Pumps, a flow cell and electronics need one common board on a bench that is sometimes splashed. Datum: rear left corner of the top; x right, y to the rear, in mm.

- Feed pump at (356, -24), screws 21 to each side in x; waste pump at (279, -36), screws 29.5 to each side. Each has a 24 mm motor hanging 28 below the top. Their flanges are 4 thick, with 2.9 × 13 tapping screws.
- Flow cell at (206, -152), screws 18.5 to each side; its plug reaches y -179.
- Trap with a 5.9 peg at (208, -103).
- Driver board: 2.2 tapping screws at (9, -111.5), (9, -72.5) and (25.5, -72.5).
- Two rails 18 wide underneath, centred at x 29 and 385, take 3 mm countersunk wood screws at y -84 and -178.
- Clips that open to 20 and 25 grip the board with 9.5 mm of parts on it.
- Space: 450 × 220. Load: under 1 kg. 5 a year.

Nearly everything here is a screw into a flat board, so I use MDF, drilled and cut out on a router in one set-up. It still needs a coat of varnish against splashes, and even then a chipped edge would swell.

It is 9 mm thick. The pumps' 13 mm screws pass a 4 mm flange and then use the full thickness, and the smaller clip closes over 18.5 mm of its 20. The length of 394 mm ends flush with the right rail. The depth of 190 mm keeps the cell's plug 11 mm inside the front edge.

The motors drop through 26 mm holes, with 1 mm of room all round. The trap's peg gets a 6 mm hole. Tapping screws have pilot holes of 2 mm, or 1.6 mm for the small ones. The rail screws are countersunk, so nothing stands proud. Three spare 2 mm holes lie near the rear edge and the right end.

CAD program (CadQuery, mm):

```python
"""Deck."""

import cadquery as cq

SMALL_PILOT = 1.6
CLEAR = 3.2
DECK_L, DECK_T = 394, 9
DECK_W = 190
RAIL_T = 18
RAIL_X = (29, DECK_L - RAIL_T / 2)  # the left rail leaves room for the clamp's jaw
WOOD_PILOT = 2
WOOD_HEAD = 6
RAIL_SCREWS = [(x, y) for x in RAIL_X for y in (-84, 12 - DECK_W)]
SPARE_HOLES = [(333, -4), (343, -3), (390, -30)]
CELL_AT = (206, -152)
BLOCK_SCREW_X = 18.5
TRAP_AT = (208, -103)
TRAP_PEG = 6
FEED_AT = (356, -24)
FEED_SCREW_X = 21
WASTE_AT = (279, -36)
WASTE_SCREW_X = 29.5
MOTOR_HOLE = 26
DRIVER_AT = (19, -92)
DRIVER_HOLES = [(-10, -19.5), (-10, 19.5), (6.5, 19.5)]
DECK_PILOTS = [(at[0] + way * x, at[1]) for at, x in ((CELL_AT, BLOCK_SCREW_X), (FEED_AT, FEED_SCREW_X), (WASTE_AT, WASTE_SCREW_X)) for way in (-1, 1)]
DRIVER_PILOTS = [(DRIVER_AT[0] + x, DRIVER_AT[1] + y) for x, y in DRIVER_HOLES]

deck = (
    cq.Workplane("XY")
    .box(DECK_L, DECK_W, DECK_T, centered=False)
    .translate((0, -DECK_W, -DECK_T))
    .pushPoints([FEED_AT, WASTE_AT])
    .hole(MOTOR_HOLE)
    .pushPoints([TRAP_AT])
    .hole(TRAP_PEG)
    .pushPoints(DECK_PILOTS + SPARE_HOLES)
    .hole(WOOD_PILOT)
    .pushPoints(DRIVER_PILOTS)
    .hole(SMALL_PILOT)
    .pushPoints(RAIL_SCREWS)
    .cskHole(CLEAR, WOOD_HEAD, 90)
)

result = deck
```
